A welding robot carries its wire spool on a fixed spindle, and that's your part. Let z run outward from the robot's base axis.

A 4 mm steel plate, z = 166 to 170, holds the spindle in a 16.2 hole. A plastic cover, 3 thick with a 27 centre hole and three M4 clearance holes on a 38 circle, has its back at z = 176. The spool's hub turns on the spindle: bore 20, from z = 186 to 253.5. Beyond it come a drag spring and its M16 nut, 8 thick, which sits at z = 279 and must go about two turns further in. A knob with an M12 thread, z = 288 to 308.5, must tighten hard without touching the nut or hub.

A full spool weighs 200 N, centred near z = 244. The drag pushes with about 105 N. Workshop dust; 400 a year.

Every neighbour is round and sits at its own depth, so this is a stepped turned part. It has to be welded to the plate, so I use S235.

A 16 mm spigot centres it in the plate, and a 50 mm flange, 6 thick, spreads the load there and takes the cover's three M4 threads. A 26 mm step then passes through the cover and gives the hub a shoulder at z = 186.

The journal is 19.8, so the hub runs with 0.2 mm of play. At its root the spool gives 200 × 58 = 11,600 N mm, or about 15 MPa, so stiffness and fit set the size, not strength.

The M16 length starts at z = 267, which leaves room for the nut's 4 mm of travel inward. At z = 288 it steps down to M12. The knob tightens on that shoulder, 1 mm beyond the nut, so neither nut nor turning hub can loosen it. Both threads have a relief at the root.

The part in build123d (millimetres):

```python
"""Spool spindle."""

import math
from collections import namedtuple
from build123d import *

CENTRE = (0, 0)
LEAD_IN = 0.6
PITCH = {3: 0.5, 4: 0.7, 5: 0.8, 6: 1, 8: 1.25, 10: 1.5, 12: 1.75, 16: 2}


def spot(axis, at, h):
    u, v = at
    return Vector({"x": (h, u, v), "y": (u, h, v), "z": (u, v, h)}[axis])


def seat(axis, at, h, way=1, turn=0):
    """A place on a face, its z pointing along the axis (way 1) or against it (way -1)."""
    return Plane(spot(axis, at, h), spot(axis, (1, 0), 0), spot(axis, CENTRE, way)).location * Rot(0, 0, turn)


def polar(r, angle, at=CENTRE):
    return at[0] + r * math.cos(math.radians(angle)), at[1] + r * math.sin(math.radians(angle))


def ring(pcd, count, start=0, at=CENTRE):
    return [polar(pcd / 2, start + 360 * k / count, at) for k in range(count)]


def corners(*points, r=0):
    """An outline from corner points (u, v) or (u, v, radius), as the circles that it wraps counter-clockwise; a hollow corner has a negative radius."""
    points = [(*p, r)[:3] for p in points]
    if sum(a[0] * b[1] - a[1] * b[0] for a, b in zip(points, points[1:] + points[:1])) < 0:
        points.reverse()
    circles = []
    for before, (u, v, radius), after in zip(points[-1:] + points, points, points[1:] + points[:1]):
        a, b = Vector(u - before[0], v - before[1]).normalized(), Vector(after[0] - u, after[1] - v).normalized()
        radius = math.copysign(radius, a.cross(b).Z)
        reach = radius / (1 + a.dot(b))
        circles.append((u - (a.Y + b.Y) * reach, v + (a.X + b.X) * reach, radius))
    return circles


def contour(circles, axis="z", h=0, inset=0):
    """The wire of lines and arcs that wraps the circles, moved inward by inset."""
    ways = [math.atan2(b[1] - a[1], b[0] - a[0]) - math.asin((b[2] - a[2]) / math.dist(a[:2], b[:2])) for a, b in zip(circles, circles[1:] + circles[:1])]
    arcs = []
    for (u, v, r), come, go in zip(circles, ways[-1:] + ways, ways):
        radius = math.copysign(max(math.copysign(1, r) * (r - inset), min(abs(r), 1)), r) if r else 0
        slide = (radius - r + inset) / (1 + math.cos(go - come)) if abs(radius - r + inset) > 1e-9 else 0
        u, v = u - (math.sin(come) + math.sin(go)) * slide, v + (math.cos(come) + math.cos(go)) * slide
        sweep = (go - come) % math.tau if r > 0 else -((come - go) % math.tau)
        arcs.append([spot(axis, (u + radius * math.sin(a), v - radius * math.cos(a)), h) for a in ((come, come + sweep / 2, go) if r else (come,))])
    edges = []
    for arc, following in zip(arcs, arcs[1:] + arcs[:1]):
        if len(arc) > 1:
            edges.append(Edge.make_three_point_arc(*arc))
        edges.append(Edge.make_line(arc[-1], following[0]))
    return Wire(edges)


def slab(axis, circles, h0, h1, inset=0):
    """The outline extruded from h0 to h1."""
    return Solid.extrude(Face(contour(circles, axis, h0, inset)), spot(axis, CENTRE, h1 - h0))


def revolved(axis, at, *profile):
    """A section of corners (r, h) or (r, h, radius) revolved about the axis."""
    return Solid.revolve(Face(contour(corners(*profile), "y")), 360, Axis.Z).transform_shape(seat_matrix(axis, at))


def seat_matrix(axis, at):
    return Plane(seat(axis, at, 0, 1, 7)).reverse_transform


def rod(axis, at, d, h0, h1):
    return Solid.make_cylinder(d / 2, abs(h1 - h0), Plane(seat(axis, at, min(h0, h1), 1, 7)))


Facing = namedtuple("Facing", "name axis outline floor top")
Recess = namedtuple("Recess", "name axis at d floor top fit mouth behind island", defaults=(False, None, False, 0))  # mouth: where its lead-in lies; behind: back-faced through a bore so wide; island: what stays in its middle
Slot = namedtuple("Slot", "name axis ends width floor top ball", defaults=(False,))  # ball: its floor is round
Holes = namedtuple("Holes", "name axis points d top bottom tap flat ream jig pitch", defaults=(None, False, False, False, None))  # tap: where the full thread ends


def tapped(name, axis, points, m, top, depth, way=1, through=False, spare=3, **more):
    """Threads from a face that looks along way; a blind one is drilled deeper by the spare pitches."""
    pitch = more.get("pitch") or PITCH[m]
    return Holes(name, axis, points, m, top, top - way * (depth + (1 if through else spare * pitch)), top - way * (depth + (1 if through else 0)), **more)


def tap_drill(holes):
    return round(holes.d - (holes.pitch or PITCH[holes.d]) + 0.001, 1)


def removed(cut):
    """What a feature takes away."""
    if isinstance(cut, Facing):
        return [slab(cut.axis, cut.outline, cut.floor, cut.top)]
    if isinstance(cut, Slot) and cut.ball:
        start, end = [spot(cut.axis, at, cut.floor + math.copysign(cut.width / 2, cut.top - cut.floor)) for at in cut.ends]
        return [Solid.make_cylinder(cut.width / 2, (end - start).length, Plane(start, z_dir=end - start))]
    if isinstance(cut, Slot):
        return [slab(cut.axis, [(*at, cut.width / 2) for at in cut.ends], cut.floor, cut.top)]
    if isinstance(cut, Recess):
        r, way = cut.d / 2, math.copysign(1, cut.top - cut.floor)
        wall = [(r, cut.top)] if cut.mouth is None else [(r, cut.mouth - way * LEAD_IN), (r + 2 * LEAD_IN, cut.mouth + way * LEAD_IN)]
        return [revolved(cut.axis, cut.at, (cut.island / 2, cut.floor), (r, cut.floor), *wall, (cut.island / 2, wall[-1][1]))]
    way = math.copysign(1, cut.top - cut.bottom)
    r, mouth = (cut.d if cut.tap is None else tap_drill(cut)) / 2, cut.top + way * 0.5
    thread = [] if cut.tap is None else [(r, cut.tap), (cut.d / 2, cut.tap)]
    wall = thread[1:] if cut.tap == cut.bottom else [(r, cut.bottom), *thread]
    point = cut.bottom - way * (0 if cut.flat else r * math.tan(math.radians(31 if cut.jig and cut.tap is None else 20)))
    return [revolved(cut.axis, at, (0, point), *wall, (cut.d / 2, mouth), (0, mouth)) for at in cut.points]


def machine(cuts):
    """Cuts the features from the part that is being built."""
    add([solid for cut in cuts for solid in removed(cut)], mode=Mode.SUBTRACT)


POST_Y = 126
PLATE_T = 4
POST_SECTION = (50, 40)
PLATE_Y = POST_Y + POST_SECTION[1]
SPINDLE_SPIGOT = 16
Turned = namedtuple("Turned", "start outside inside cuts", defaults=((), ()))


def turned_line(start, steps, side):
    """The corners (r, z) of the outside (side 1) or the bore (side -1), each edge that stands out broken by a chamfer."""
    points, far = [], 1000 * -side
    for (before, begin), (d, end), (after, _) in zip([(far, start), *steps], steps, [*steps[1:], (far, 0)]):
        for other, z, way in ((before, begin, 1), (after, end, -1)):
            size = min(0.5, side * (d - other) / 2 - 0.2, (end - begin) / 3)
            points += [(d / 2 - side * size, z), (d / 2, z + way * size)][::way] if size > 0.05 else [(d / 2, z)]
    return points


def lathe_part(piece):
    outside = turned_line(piece.start, piece.outside, 1)
    inside = turned_line(piece.start, piece.inside, -1) if piece.inside else [(0, piece.start), (0, piece.outside[-1][1])]
    with BuildPart() as part:
        with BuildSketch(Plane.XZ):
            Polygon(*outside, *inside[::-1], align=None)
        revolve(axis=Axis.Z)
        if piece.cuts:
            machine(piece.cuts)
    return part.part


COVER_BACK = PLATE_Y + PLATE_T + 6
HUB_BACK = 186
HUB_FLANGE = 192
HUB_END = 294
SPOOL_ROOM = 104.5
KNOB_STOP = HUB_END - 6
KNOB_FACE = HUB_FLANGE + SPOOL_ROOM + 12
COVER_PCD, SPINDLE_THREAD, DRAG_THREAD = 38, 12, 16
DRAG_NUT_T = 8
DRAG_NUT = KNOB_STOP - 1 - DRAG_NUT_T
JOURNAL_END = DRAG_NUT - 12
SPINDLE = Turned(PLATE_Y, [(SPINDLE_SPIGOT, PLATE_Y + PLATE_T), (50, COVER_BACK), (26, HUB_BACK), (19.8, JOURNAL_END), (DRAG_THREAD, KNOB_STOP), (SPINDLE_THREAD, KNOB_FACE - 1)], (),
                 [tapped("cover screws", "z", ring(COVER_PCD, 3), 4, COVER_BACK, 6, 1, True, jig=True)])
RELIEFS = {SPINDLE_THREAD: (9.4, KNOB_STOP, KNOB_STOP + 3.5), DRAG_THREAD: (13, JOURNAL_END, JOURNAL_END + 3.8)}  # of the spindle's threads: d, from, to

with BuildPart() as spindle:
    add(lathe_part(SPINDLE))
    add([rod("z", CENTRE, m + 1, *relief[1:]) - rod("z", CENTRE, *relief) for m, relief in RELIEFS.items()], mode=Mode.SUBTRACT)

result = spindle.part
```
